- Keeps three motor leads (3 mm thick, 4.4 mm apart, 48 V, 28 A) off a spinning toothed ring, and holds their socket for a plug that comes down blind.
- Datum: the joint's axis; z = 0 on the support plate's top.
- The teeth reach a radius of 40.5 mm, at z = −14.2 to −12.7 mm.
- A window through the plates spans radii 49.5 to 57.6 mm and is 19.5 mm wide. The lower (rear) plate's top is at z = −17 mm, and its wall, at a radius of 58.25 mm, rises from there to the support plate.
- Socket: 6.5 × 14.7 × 5 mm, centred at radius 53.2 mm, underside at z = 16 mm. Its side grooves, 1 mm deep and 2.1 mm high at mid-height, run from the inside to radius 55.4 mm, with a latch at 51.4 mm. It needs 0.2 mm of float.
- M2 threads in the support plate at radial distance 53.2 mm, 11.95 mm to either side.
- 1,000 a year.

A loose lead that reaches the teeth would be cut at full motor speed, so the leads get a rigid channel instead of ties. PA6 V0 insulates and does not feed a flame. Moulding forms wall, ribs and tabs in one shot.

The back wall is 1.2 mm thick. Its inner face is at a radius of 51.6 mm, 11.1 mm from the teeth. It starts 3 mm below the lower plate's top, so no lead can slip under it, and ends at z = 7 mm, where the leads lean back to their socket.

Two cheeks rise to z = 20 mm and stand 15.1 mm apart, which gives the socket its 0.2 mm of float each way. A rib on each, 1 mm deep and 2 mm high, enters the socket's groove, and the latch catches behind it.

Two tabs 1.5 mm thick take the screws in slots that open inward, so the screws block any movement toward the teeth.

The part in build123d (millimetres):

```python
"""Large lead guard. A rigid channel, with x outward. It stands between the phases and the brake's teeth, and the rear plate's wall closes its open side.
The ribs on its cheeks hold the motor's socket under the board's plug, so that the phases need no slack.
The program's z = 0 lies 39 mm below the brief's, so the support plate's top is at z = 39 here."""

import math
from dataclasses import dataclass
from build123d import *

SLANT = 17  # of a cap's rim
PILOT = 2  # depth of the recess that centres a flange
BEARING_WIDTH, SEAL_WIDTH, TUBE_BEARING_WIDTH = 7, 4, 4
TUBE_STEP = 0.4
DECK = 4
BOARD = 1.6
DISC = 3
READ_GAP = 0.8
ENCODER_SCREW = 2
SET_HUB = 4.5
HUB_FLANGE, LINING, STAR = 1.5, 0.8, 1.5  # the slip clutch: thickness of its flange, washers and rings
CLUTCH_SPRING = 2
BLOCK = (30, 25)
SOCKET_HEIGHT = 5
SOCKET_FLOAT = 0.2
GUARD_WALL, GUARD_FOOT, GUARD_RIB, LEAD_BOW = 1.2, 3, (1, 2), 1.2  # the lead guard, its depth in the rear plate, its ribs; how far it holds the phases outward
TAB = 1.5
TAB_SCREW = ENCODER_SCREW
THICK_WIRE = 3.6
FIT = 0.04
COUPLING_FIT = 0.1  # clearance of a flange in its rim
PITCH = {2: 0.4, 2.5: 0.45, 3: 0.5, 4: 0.7, 5: 0.8, 6: 1, 8: 1.25}
CLEAR = {2: 2.4, 2.5: 2.9, 3: 3.4, 4: 4.5, 5: 5.5, 10: 11}
WASHER = {3: (6, 0.5), 4: (8, 0.8), 5: (9, 1)}


def tan(degrees):
    return math.tan(math.radians(degrees))


def tap_lead(m):
    """How far a thread runs on past its screw."""
    return round(1.5 * PITCH[m] + 0.1, 1)


@dataclass(eq=False)
class Size:
    """One size of joint module. Its origin is where the joint's axis meets the port's; z runs from the output to the cap, x to the port."""

    name: str
    # outside: barrel, its end, the output's coupling plane, the port's rim, the cap's top, the slanted rim on the axis, the port's blend, the cap's bead
    dia: float
    end: float
    out: float
    port: float
    top: float
    rim: float
    blend: float
    bead: float
    # coupling: screw, its length and circle, the flange's thickness at rim and hub, the keyhole; the casting's wall, the port's middle pocket, the wire window
    bolt: float
    bolt_length: float
    bolt_circle: float
    flange: float
    hub: float
    keyhole: float
    wall: float
    eye: float
    window: float
    # strain wave reducer: frame, ratio, outer ring and its clearance in the bored H7 seat, circular spline, the widths of spline, bearing and brim, both rings of screws, mass
    frame: int
    ratio: int
    reducer: float
    seat_fit: float
    spline: float
    spline_width: float
    roller_width: float
    brim: float
    reducer_circle: float
    reducer_length: float
    output_circle: float
    output_length: float
    reducer_grams: float
    # frameless motor: stator, stack, end winding, bare rim, stator bore, rotor bore, lift off the bulkhead, phase lead, slots, poles, masses
    stator: float
    stack: float
    overhang: float
    bare: float
    air: float
    rotor: float
    lift: float
    lead: float
    slots: int
    poles: int
    motor_grams: tuple
    # rotor shaft: journal, bearing, the wave spring's thickness, waves and newtons, the seal and its rubber, bore, screws in both ends; wire tube: journal, its bearing and seal, the seal's width, bore
    shaft: float
    bearing: float
    wave: tuple
    seal: float
    seal_rubber: str
    bore: float
    hub_screw: float
    hub_length: float
    hub_circle: float
    tube: float
    tube_bearing: float
    tube_seal: float
    tube_bore: float
    # brake: the clutch's width, a tooth's, the spring's thickness, waves, newtons and width; pin, its buffer and stroke; the solenoid's can and the thread on its nose
    clutch: float
    tooth: float
    clutch_spring: tuple
    pin: float
    buffer: tuple
    stroke: float
    solenoid: tuple
    nose: tuple
    # the rear plate's wall and dowels; the output encoder's set screw from the tube's dowel; posts: thread, circle, count, two lengths; pitch of the power terminals, wire in the port and in the shaft, height of its waves there
    brake_room: float
    dowel: tuple
    set_at: float
    post: float
    post_circle: float
    post_count: int
    posts: tuple
    terminal: float
    wire: float
    shaft_wire: float
    slack: float
    # ratings: the motor's N m, rpm and rms amps; the reducer's greatest average and repeated peak N m; at the joint, N m rated and peak, and degrees a second
    motor: tuple
    gear: tuple
    torque: tuple
    speed: float

    def __post_init__(self):
        self.radius, self.port_dia, self.pilot = self.dia / 2, self.dia - 2, self.dia - 6
        self.land, self.boss_radius = self.pilot - COUPLING_FIT, self.bolt + 1
        self.pitch_dia = 2.54 * self.frame
        self.oring, self.brim_oring = round(self.pitch_dia + 3), self.spline + 7
        self.thread_depth = self.bolt_length - self.flange - WASHER[self.bolt][1] + tap_lead(self.bolt)
        self.reducer_thread = self.reducer_length - self.roller_width - self.brim + tap_lead(self.bolt)
        # heights along the axis, from the output up
        self.face = -self.out - PILOT
        self.spline_z = self.face + self.hub
        self.roller_z = self.spline_z + self.spline_width
        self.brim_z = self.roller_z + self.roller_width
        self.seat = self.brim_z + self.brim
        self.cam_seat = self.spline_z + 1.5 + self.hub_screw
        self.hub_grip = self.hub_length - 2 * self.hub_screw
        self.shaft_bottom = self.cam_seat + self.hub_grip
        self.front_z = self.seat + SEAL_WIDTH + 1.5
        self.floor = self.front_z + BEARING_WIDTH
        self.stack_z = self.floor + self.lift + self.overhang
        self.winding_top = self.stack_z + self.stack + self.overhang
        self.rear_z = self.winding_top + 1
        self.sleeve_top = self.rear_z + 4
        self.plate_top = self.rear_z + BEARING_WIDTH + 3.5
        self.shaft_top = self.plate_top + 0.5
        self.tube_bearing_z = self.shaft_top - TUBE_BEARING_WIDTH - 0.3
        self.star_z = self.shaft_top + HUB_FLANGE + LINING
        self.clamp_z = self.star_z + STAR + LINING
        self.retainer_z = self.clamp_z + STAR + CLUTCH_SPRING
        self.deck = self.plate_top + self.brake_room
        self.hub_top = self.deck + DECK - READ_GAP - DISC
        self.disc_z = self.deck + DECK + DISC + READ_GAP
        self.tube_top = self.disc_z + DISC + SET_HUB + 0.5
        self.board_z = self.deck + DECK + self.posts[0]
        self.post_top = self.board_z + BOARD + self.posts[1]
        # the stator sleeve, and the channel round it that the harness rises in
        self.sleeve = self.stator / 2 + self.wall
        self.nest = self.stator - 2 * self.bare + 2
        self.plate_circle = self.stator + 3 * self.wall + 1
        self.plate_dia = math.floor(2 * self.inside(self.sleeve_top) - 1.5)
        self.plate_length = 4 + 2.5 * self.post + 0.5 * (self.post % 2)
        self.plate_thread = self.plate_length - (self.plate_top - self.sleeve_top) + tap_lead(self.post)
        self.wire_x = self.sleeve + self.wire / 2 + 1.2
        self.lead_radius = self.stator / 2 - self.bare - self.lead / 2
        # brake, encoders and board
        self.barrel = self.disc = self.shaft + 2
        self.ring_dia = self.barrel + 2 * self.clutch
        self.pin_radius = self.ring_dia / 2 + 0.6 + self.buffer[0] / 2
        self.board_dia = self.post_circle + 4 * self.post - 4
        self.bridge_y = -self.disc / 2 - 1.5 - BLOCK[1] / 2
        self.cooled = self.motor[2] > 10  # its bridge needs a heat block
        self.stem = self.tube - FIT
        self.ring_seat = self.stem - 2 * TUBE_STEP
        self.tube_flange, self.tube_circle = self.tube + 15, self.tube + 9

    def inside(self, z):
        """The barrel's inner radius above the sleeve, which narrows by a degree of draft."""
        return self.radius - self.wall + 1 - (self.rim + self.radius * tan(SLANT) - z) * tan(1)


LARGE = Size("Large", dia=152, end=87, out=100, port=97, top=103, rim=65, blend=9, bead=6,
             bolt=5, bolt_length=20, bolt_circle=131, flange=8.5, hub=12, keyhole=10.5, wall=4.5, eye=48, window=20,
             frame=32, ratio=120, reducer=142, seat_fit=0.03, spline=110, spline_width=14, roller_width=24, brim=4,
             reducer_circle=132, reducer_length=40, output_circle=100, output_length=30, reducer_grams=2970,
             stator=115, stack=25, overhang=6.5, bare=2.8, air=87, rotor=72, lift=8, lead=3, slots=24, poles=28, motor_grams=(549, 370, 367),
             shaft=50, bearing=65, wave=(0.8, 6, 350), seal=58, seal_rubber="FKM", bore=29, hub_screw=4, hub_length=16, hub_circle=41, tube=25, tube_bearing=32, tube_seal=4, tube_bore=20,
             clutch=5.5, tooth=8, clutch_spring=(0.9, 3, 300, 4.75), pin=6, buffer=(14, 6), stroke=3.5, solenoid=(22, 17), nose=(16, 1),
             brake_room=13, dowel=(4, 10), set_at=120, post=4, post_circle=126, post_count=4, posts=(30, 25), terminal=7.5, wire=THICK_WIRE, shaft_wire=THICK_WIRE, slack=2.5,
             motor=(3.2, 3600, 28), gear=(281, 459), torque=(280, 430), speed=178)


def lead_pitch(s):
    return s.lead + 1.4


def guard_size(s):
    """The radius of the face that the phases lie on, and half the width inside and outside the cheeks."""
    inside = motor_plug_size(s)[1] / 2 + SOCKET_FLOAT
    return s.lead_radius + LEAD_BOW - s.lead / 2 - 0.1, inside, inside + GUARD_WALL


def socket_z(s):
    return s.board_z - motor_plug_size(s)[2] - SOCKET_HEIGHT


def guard_top(s):
    """Of its wall; above it the phases lean back to their socket."""
    return socket_z(s) - 2 * s.lead - 3


def rib_ends(s):
    return guard_size(s)[0] - GUARD_WALL, s.lead_radius + motor_plug_size(s)[0] / 2 - 1.25


def guard_screws(s):
    """In the guard's own frame."""
    face, _, outside = guard_size(s)
    return [(face + 0.4, side * (outside + 3.2)) for side in (-1, 1)]


def guard_slots(s):
    """For its screws; they open inward, so that the screws stop it from moving toward the teeth."""
    with BuildPart() as slots:
        with BuildSketch(Plane.XY.offset(s.deck + DECK)):
            with Locations([(x - 2, y) for x, y in guard_screws(s)]):
                SlotCenterToCenter(4, CLEAR[TAB_SCREW])
        extrude(amount=TAB)
    return slots.part


def motor_plug_size(s):
    return s.lead + 3.5, 3 * lead_pitch(s) + 1.5, s.lead + 6


s = LARGE

(face, inside, outside), foot, top, back = guard_size(s), s.plate_top - GUARD_FOOT, socket_z(s) + SOCKET_HEIGHT - 1, Plane.YZ.offset(guard_size(s)[0])
upright = (Align.CENTER, Align.MIN)
with BuildPart() as guard:
    with BuildSketch(back):
        with Locations((0, foot)):
            Rectangle(2 * inside, guard_top(s) - foot, align=upright)
    extrude(amount=-GUARD_WALL)
    with BuildSketch(back) as cheeks:
        with Locations([(side * (inside + outside) / 2, foot) for side in (-1, 1)]):
            Rectangle(GUARD_WALL, top - foot, align=upright)
    extrude(amount=-GUARD_WALL)
    extrude(cheeks.sketch, amount=s.stator / 2 - 0.4 - face, taper=1)
    with BuildSketch(back.offset(-GUARD_WALL)):
        with Locations([(side * (inside + (GUARD_WALL / 2 - GUARD_RIB[0]) / 2), socket_z(s) + SOCKET_HEIGHT / 2) for side in (-1, 1)]):
            Rectangle(GUARD_RIB[0] + GUARD_WALL / 2, GUARD_RIB[1])
    extrude(amount=rib_ends(s)[1] - rib_ends(s)[0])
    with BuildSketch(back.offset(-GUARD_WALL)):
        with Locations([(y - math.copysign(0.5, y), s.deck + DECK) for _, y in guard_screws(s)]):
            Rectangle(6.6, TAB, align=upright)
    extrude(amount=GUARD_WALL + 2.9)
    add(guard_slots(s), mode=Mode.SUBTRACT)

result = guard.part
```
